A robot track has two welded beams, each 7,200 mm long. A steel strip 100 mm wide lies along each beam and carries a guide rail. The strip is held to one true plane, but the beam below it is not true. This part fills the space between them.

- Beam top: 100 mm wide with 10 mm corner radii, so 80 mm is flat.
- Gap to fill: 2 mm nominal, anywhere from 0 to 4 mm, changing slowly along the beam.
- Rail: 28 mm wide, its middle 17 mm to one side of the beam's middle.
- Load: up to 5 kN passes along the rail.
- The strip is welded to the beam through this layer, and all of it is painted afterwards.
- The fitter must be able to match the gap on the spot, without machining.
- Quantity: 3,600 a year.

The gap changes along the beam, so one long shim cannot fill it. I divide the length into twelve pieces at 600 mm pitch. Each is 595 mm long, which leaves 5 mm between neighbours.

Every piece is bright S235 strip, sawn to length. It welds to beam and strip alike, and the fitter picks the thickness from stock in 0.25 mm steps up to 4 mm. The nominal piece is 2 mm, the middle of the range, so the beam may be 2 mm high or low.

The width is 80 mm, the whole flat of the tube. The rail's outer edge lies 17 + 14 = 31 mm from the beam's middle and the packing reaches 40 mm, so the full rail width is supported. There are no holes or bevels: sawing is the only operation.

The model, in CadQuery:

```python
"""Packing."""

import cadquery as cq

BEAM_W = 100
BEAM_R = 10
PACKING_T = 2
PACKING_LENGTH = 595

result = cq.Workplane("XY").box(BEAM_W - 2 * BEAM_R, PACKING_LENGTH, PACKING_T)
```
